For insulation tests a fork parts the neutral inside a rail terminal, and this conductor is the side on which the fork stays, leading 16 A on to the outlet's 2.5 mm² wire. Below the rail's axis, the fork's leaves, 2 mm apart when free, cover 4.5 to 11.5 mm when closed and swing 30° to reach 17.7 mm when open, while the opposite conductor ends at 6 mm and must be left 4 mm away. The wire enters at 27.3 mm and is pressed outward with about 11 N on a face at 29 mm, 14.5 mm above the rail's face, and the clamp spring's heel, 0.8 × 0.4 mm, pushes back at 20.2 mm, 0.2 to 1 mm behind the mouth of the housing's channel, and the fork's middle lies 2.2 mm behind that mouth; the channel is 4.4 mm deep and lies 8.95 to 10.05 mm above the rail's face, and the yearly need is 35,000.

Here the fork never lets go: it slides along the bar while it leaves the opposite one. The bar therefore has a long tongue, 2.5 mm wide behind its narrowed tip, from 10 mm to a shoulder at 18.7 mm, 1 mm beyond the fork's furthest reach. Being 0.5 mm wider than the free gap, the tongue keeps both leaves sprung, and their friction holds the knife where it is put.

It is punched from copper strip 4.25 × 1 mm, bent and tinned. The tongue's 2.5 mm² match the wire's section, so it is no bottleneck at 16 A.

The far end is turned up 90° as the wire's clamping face. The spring's heel hooks into a 1 mm notch in the bar's edge, and so pushes on copper and not on the plastic housing. Beside the notch 3.25 mm of width remain, where 11 N, 5 mm higher, cause up to 11 × 5/0.54 = 102 MPa.

CAD program (CadQuery, mm):

```python
"""Lower fork bar. X runs up from the rail's axis, so places below it are negative; Y runs forward from the rail's face, and Z inward from the mouth of the housing's channel."""

from math import cos, radians, tan
import cadquery as cq

SIDES = (1, -1)
SHORT_ENTRIES = [(27.3, 1), (-27.3, -1)]
CURRENT_BAR_H, CURRENT_BAR_T, CURRENT_BAR_Z, CLAMP_FACE, CLAMP_TAB_H = 9.5, 1, (0.1, 4.35), 1.7, 21.5
CLAMP_T = 0.4
CLAMP_LOOP = (-6, 22.5)
HEEL_LEAN = 4
CLAMP_R = 4.5 * CLAMP_T
CLAMP_HEEL = (CLAMP_LOOP[0] - CLAMP_R / cos(radians(HEEL_LEAN)) + (CLAMP_LOOP[1] - CURRENT_BAR_H - 0.6) * tan(radians(HEEL_LEAN)), CURRENT_BAR_H + 0.6)
BAR_NOTCH = 1
KNIFE_BAY = (-18.7, 6.4)  # its lower end and its floor
KNIFE_GAP = (-10, -6)
KNIFE_TONGUE = 2.5
KNIFE_PRELOAD = 0.25

v, way = SHORT_ENTRIES[1]
h = CURRENT_BAR_H
tip, root = KNIFE_GAP[0], KNIFE_BAY[0]
middle, heel = sum(CURRENT_BAR_Z) / 2, CLAMP_HEEL[0] - CLAMP_T / 2
half = KNIFE_TONGUE / 2

# The bar and its upright tab, bent from one strip
inner = v + way * CLAMP_FACE
outer = inner + way * CURRENT_BAR_T
bottom, top = h - CURRENT_BAR_T / 2, h + CURRENT_BAR_T / 2
piece = (
    cq.Workplane("XY", origin=(0, 0, CURRENT_BAR_Z[0]))
    .polyline([(outer, bottom), (tip, bottom), (tip, top), (inner, top), (inner, CLAMP_TAB_H), (outer, CLAMP_TAB_H)])
    .close()
    .extrude(CURRENT_BAR_Z[1] - CURRENT_BAR_Z[0])
)
piece = piece.edges("|Z").edges(cq.selectors.NearestToPointSelector((inner, top, middle))).fillet(0.8)
piece = piece.edges("|Z").edges(cq.selectors.NearestToPointSelector((outer, bottom, middle))).fillet(0.8 + CURRENT_BAR_T)

# Notch for the clamp's heel
notch = (
    cq.Workplane("ZX", origin=(0, h - 1, 0))
    .center(CURRENT_BAR_Z[0], v + way * (heel + BAR_NOTCH / 2))
    .rect(2 * BAR_NOTCH, BAR_NOTCH)
    .extrude(2)
)
piece = piece.cut(notch)

# Knife tongue, with a narrowed tip and rounded roots
flank = [(half - 2 * KNIFE_PRELOAD, tip), (half, tip + 0.7 * way), (half, root), (2 * half, root), (2 * half, tip)]
for side in SIDES:
    piece = piece.cut(
        cq.Workplane("ZX", origin=(0, h - 1, 0))
        .polyline([(middle + side * z, x) for z, x in flank])
        .close()
        .extrude(2)
    )
piece = (
    piece.edges("|Y")
    .edges(cq.selectors.BoxSelector((root - 0.1, bottom, middle - half - 0.1), (root + 0.1, top, middle + half + 0.1)))
    .fillet(0.5)
)

result = piece
```
